A sealed electronics box rides in the torso of a park dinosaur and needs a seat on the frame.

The frame offers two parallel 50 mm square steel tubes running fore and aft. Their top faces are level and their centres lie 100 mm to each side of the middle; call that middle, at the height of the top faces, the datum. The box is 180 mm long fore and aft and 130 mm wide, and sits centred over it. Its floor is flat, with two blind M4 holes, 7.5 mm deep, at 30 mm to each side of the middle. They are tapped from below so that the box stays tight.

With its board and cables the box weighs about 2 kg, and it rocks gently all day. It must come off for repair without touching the frame. Twenty a year.

With 2 kg to carry, stiffness and access decide this piece, not strength. A flat strip across both tubes does it: 6 mm S355, laser-cut, welded down and painted with the frame.

The gap between the tubes is 150 mm. I make the strip 180 mm long, so each end laps 15 mm on a tube and leaves the rest of the tube's top free for the weld. It is 50 mm wide, which supports the box under its middle and leaves its ends clear.

Two 4.5 mm holes at ±30 mm take the M4 screws from below, where the space between the tubes is open. An M4 x 12 screw passes the 6 mm plate and has 6 mm of thread in the box, short of the 7.5 mm floor of the hole. Undoing two screws frees the box.

CAD program (CadQuery, mm):

```python
"""Box plate."""

import cadquery as cq

LIGHT = 6
CLEAR = {3: 3.4, 4: 4.5, 5: 5.3, 6: 6.6, 8: 9, 10: 11, 12: 13.5, 14: 15.5, 16: 18}  # clearance holes, ISO 273 except for M16
FRAME_HALF = 100
BOX_SCREWS = [(0, -30), (0, 30)]

radius = 5
thickness = LIGHT

result = (
    cq.Workplane("XY")
    .rect(50, 2 * (FRAME_HALF - 10))
    .extrude(thickness)
    .edges("|Z")
    .fillet(radius)
    .faces(">Z")
    .workplane(origin=(0, 0, thickness))
    .pushPoints(BOX_SCREWS)
    .hole(CLEAR[4])
)
```
